An 87 kg hood rolls along the two sides of a table and must be stopped at both ends of its travel. This part sits on each end of each side tube, which is 80 mm high and 40 mm wide, and holds the device that the hood's carriage strikes. One design has to serve all four ends, left and right.

Measured from the tube's outer face and its mid-height, a shock absorber with an M12 x 1 thread sits 13.5 mm out and 10 mm up. A rubber buffer with a 6 mm long M6 stud sits 13.5 mm out and 22 mm up. The hood's panel passes 28 mm from the tube's face, and its rivet heads, 22 mm up, stand 1.7 mm in from it. At the front, a 2 mm sheet lies flat against the tube's end from 38 mm up. A hard arrival puts about 2 kN on one stop. 240 are needed yearly.

Since the device sits beside the tube and not behind it, the stop is an end cap with an ear. I cut it from 6 mm S235 and weld it on. The cap part is 34 x 74 mm, 3 mm inside the tube's outline, which leaves a ledge for the weld except where the ear crosses the edge. The top ledge can't be used either: at the front the sheet begins 1 mm above the cap, and a 3 mm bead would hold it off the tube. So I leave the top edge bare, weld the other edges on their ledge, and run a 3 mm fillet behind the ear, 34 mm along the tube's outer face. It may be no larger, since the buffer, 20 mm across, begins 3.5 mm from that face. With the cap's far edge as pivot it takes 2 kN x 50.5 / 37, or 2.7 kN, on 34 x 2.1 mm: 38 MPa.

The ear reaches 24 mm out, so the hood's panel passes with 4 mm to spare and its rivet heads with 2.3 mm. It is 39 mm high. At its root, where the fillet holds it at the tube's outer face, 2 kN acts on a 13.5 mm lever: 27 N m on 234 mm³, or 115 MPa, against 235 for the steel.

Both threads are in every piece, M12 x 1 and M6, with 3 mm of metal between them. A flat plate can be turned over, so one part fits left and right, front and rear. Six millimetres gives the shock absorber six threads, backed by its lock nut, and takes the buffer's whole stud.

The part in CadQuery (millimetres):

```python
"""Hood stop. Caps a side tube; its ear has a thread for each of the two things that stop the hood's carriage: the buffer at the rear, the damper at the front."""

import cadquery as cq

HOOD_Z = 930
BAR = 40
SILL_Z = HOOD_Z + BAR / 2
TABLE_Z = 970
TABLE_T = 2
TUBE_W = 40
TUBE_H = 80
FRAME_Z = TABLE_Z - TABLE_T - TUBE_H / 2
CARRIAGE_H = 24
BUFFER_Y = 13.5
STOP_T = 6
DAMPER = (12, 52)
DAMPER_DROP = 12

TUBE_TOP = TUBE_H / 2

damper_z = SILL_Z - FRAME_Z - DAMPER_DROP
low, ear, tip = -TUBE_H / 2, damper_z - DAMPER[0], CARRIAGE_H
stop = (  # welded on the tube's ledge but for its top edge, which stays bare, and by a 3 mm fillet behind the ear
    cq.Workplane("XY")
    .polyline([(-TUBE_W + 3, low + 3), (-3, low + 3), (-3, ear), (tip, ear), (tip, TUBE_TOP - 3), (-TUBE_W + 3, TUBE_TOP - 3)])
    .close()
    .extrude(STOP_T)
    .edges("|Z")
    .fillet(2)
    .faces(">Z")
    .workplane(origin=(0, 0, STOP_T))
    .pushPoints([(BUFFER_Y, SILL_Z - FRAME_Z)])
    .hole(6)
    .pushPoints([(BUFFER_Y, damper_z)])
    .hole(DAMPER[0])
)

result = stop
```
